- Keeps 26 loose rollers from walking endways out of a cycloidal gear; one at each end.
- Datum: the gear's axis, and the shoulder this part lies on.
- Gear ring: 55 mm bore ending at a flat shoulder that reaches in to 50 mm.
- Rollers: 3 mm, on a 50 mm circle, their ends just below the shoulder.
- Ball bearing: its outer ring, 52.2 to 55 mm, presses this part onto the shoulder. The distance from shoulder to bearing is 0.38 mm.
- Lobed disc: sweeps a 49.8 mm circle and may rise 0.19 mm above the shoulder.
- Load: up to about 650 N from the bearing and light end thrust from the rollers, in grease, up to about 95 °C.
- Two per joint, 2,000 a year.

The rollers need a hard, flat stop that takes almost no length. A plain ring, laser-cut from 0.38 mm spring-steel strip, gives it: the strip is already hard and to thickness, so nothing needs machining or heat treatment afterwards.

The outside is 54.8 mm, which drops into the 55 mm bore with 0.1 mm all round. The bearing clamps it, so it needs no closer fit.

The bore decides whether it works. The disc can rise beside the washer, so the washer must stay outside its 49.8 mm sweep. At 50.3 mm it clears by about 0.25 mm, and still by 0.15 mm when pushed to one side. It covers the outer 1.35 mm of each roller's end, enough to stop it. Both faces are alike, so it cannot go in the wrong way up.

The part in CadQuery (millimetres):

```python
"""Pin washer."""

import cadquery as cq

MAIN_BEARING = (45, 55, 6, 47.8, 52.2, 2.8, 32)  # 6709-2RS, on j6 seats in H6 bores
MAIN_ID, MAIN_OD, MAIN_W = MAIN_BEARING[:3]
WASHER_T = 0.38
WASHER_ID = 50.3
WASHER_PLAY = 0.2
outside = MAIN_OD - WASHER_PLAY
inside = WASHER_ID
thickness = WASHER_T

result = (
    cq.Workplane("XY")
    .circle(outside / 2)
    .circle(inside / 2)
    .extrude(thickness)
)
```
